- Hangs one end of a robot's swinging rear axle from the deck above. 800 a year.
- Datum: pivot axis; z = 0 is the face toward the axle, y up.
- Deck underside: y = 39.2, with M4 fasteners at x ±23, z 3.5.
- Bearing: 688, 8 x 16 x 5 mm. It must sit from z 1.5 to 6.5 and go in from the side away from the axle.
- A collar of 10.5 mm turns inside, between the axle and the bearing's inner ring. The axle's flange swings 8° at z = -1.5.
- Load: about 100 N upward, and 52 N along the pivot when the rear wheels drive. Each hanger takes this thrust only when it pulls the bearing toward the axle.
- Dry indoor use.

The bearing needs an accurate seat square to the pivot, so I mill this part from 6061-T6. Bent sheet would not hold the fit.

The seat is 15.985 mm for a light press fit, 5.5 mm deep from the outer side. A shoulder 1.5 mm thick remains behind the bearing and takes the thrust. Its 14 mm bore touches only the outer ring and clears the turning collar by 1.75 mm. A 0.4 mm chamfer leads the bearing in.

The body is 7 mm thick and 22 mm wide, and widens to a 56 mm base, 6 mm high, for the two M4 fasteners. Fillets of 3.5 mm join the two. A 12 mm hole lightens the neck. There the thrust gives 52 x 20 = 1,040 N mm over 82 mm³, or 13 MPa, so the neck has ample strength.

The part in CadQuery (millimetres):

```python
"""Rocker hanger. Pillow block for a 688 bearing, which goes in from z = HANGER_T; the base lies against the middle deck."""

import cadquery as cq

M4_CLEAR = 4.5
DECK_T = 1.9  # stock sheet nearest to 2
LOWER_POST_L = 60
BOTTOM_Z = 25.3
BAY_Z = BOTTOM_Z + DECK_T
MIDDLE_Z = BAY_Z + LOWER_POST_L
PIVOT_Z = 48
BEARING_D = 16
HANGER_T, HANGER_W, HANGER_BASE_W, HANGER_BASE_T, HANGER_FILLET = 7, 22, 56, 6, 3.5
HANGER_SCREW_Y = 23
HANGER_SHOULDER_D = 14
HANGER_SEAT_L = 5.5
HANGER_H = MIDDLE_Z - PIVOT_Z
HANGER_HOLE_D, HANGER_HOLE_Y = 12, 20
BEARING_SEAT_D, SEAT_CHAMFER = BEARING_D - 0.015, 0.4  # N7; the two hangers' shoulders take the thrust, one each way


def hanger_outline():
    return (
        cq.Workplane("XY")
        .moveTo(-HANGER_W / 2, 0)
        .threePointArc((0, -HANGER_W / 2), (HANGER_W / 2, 0))
        .lineTo(HANGER_W / 2, HANGER_H - HANGER_BASE_T)
        .lineTo(HANGER_BASE_W / 2, HANGER_H - HANGER_BASE_T)
        .lineTo(HANGER_BASE_W / 2, HANGER_H)
        .lineTo(-HANGER_BASE_W / 2, HANGER_H)
        .lineTo(-HANGER_BASE_W / 2, HANGER_H - HANGER_BASE_T)
        .lineTo(-HANGER_W / 2, HANGER_H - HANGER_BASE_T)
        .close()
    )


hanger = (
    hanger_outline()
    .extrude(HANGER_T)
    .edges("|Z")
    .edges(cq.selectors.BoxSelector((-HANGER_SCREW_Y, 1, 0), (HANGER_SCREW_Y, HANGER_H - 1, HANGER_T)))
    .fillet(HANGER_FILLET)
)
hanger = (
    hanger.faces(">Z")
    .workplane(origin=(0, 0, HANGER_T))
    .cboreHole(HANGER_SHOULDER_D, BEARING_SEAT_D, HANGER_SEAT_L)
    .faces(">Z")
    .edges(cq.selectors.NearestToPointSelector((0, 0, HANGER_T)))
    .chamfer(SEAT_CHAMFER)
)
hanger = hanger.faces(">Z").workplane(origin=(0, HANGER_HOLE_Y, HANGER_T)).hole(HANGER_HOLE_D)
hanger = (
    hanger.copyWorkplane(cq.Workplane("ZX", origin=(0, HANGER_H, HANGER_T / 2)))
    .pushPoints([(0, side * HANGER_SCREW_Y) for side in (-1, 1)])
    .hole(M4_CLEAR, HANGER_BASE_T)
)

result = hanger
```
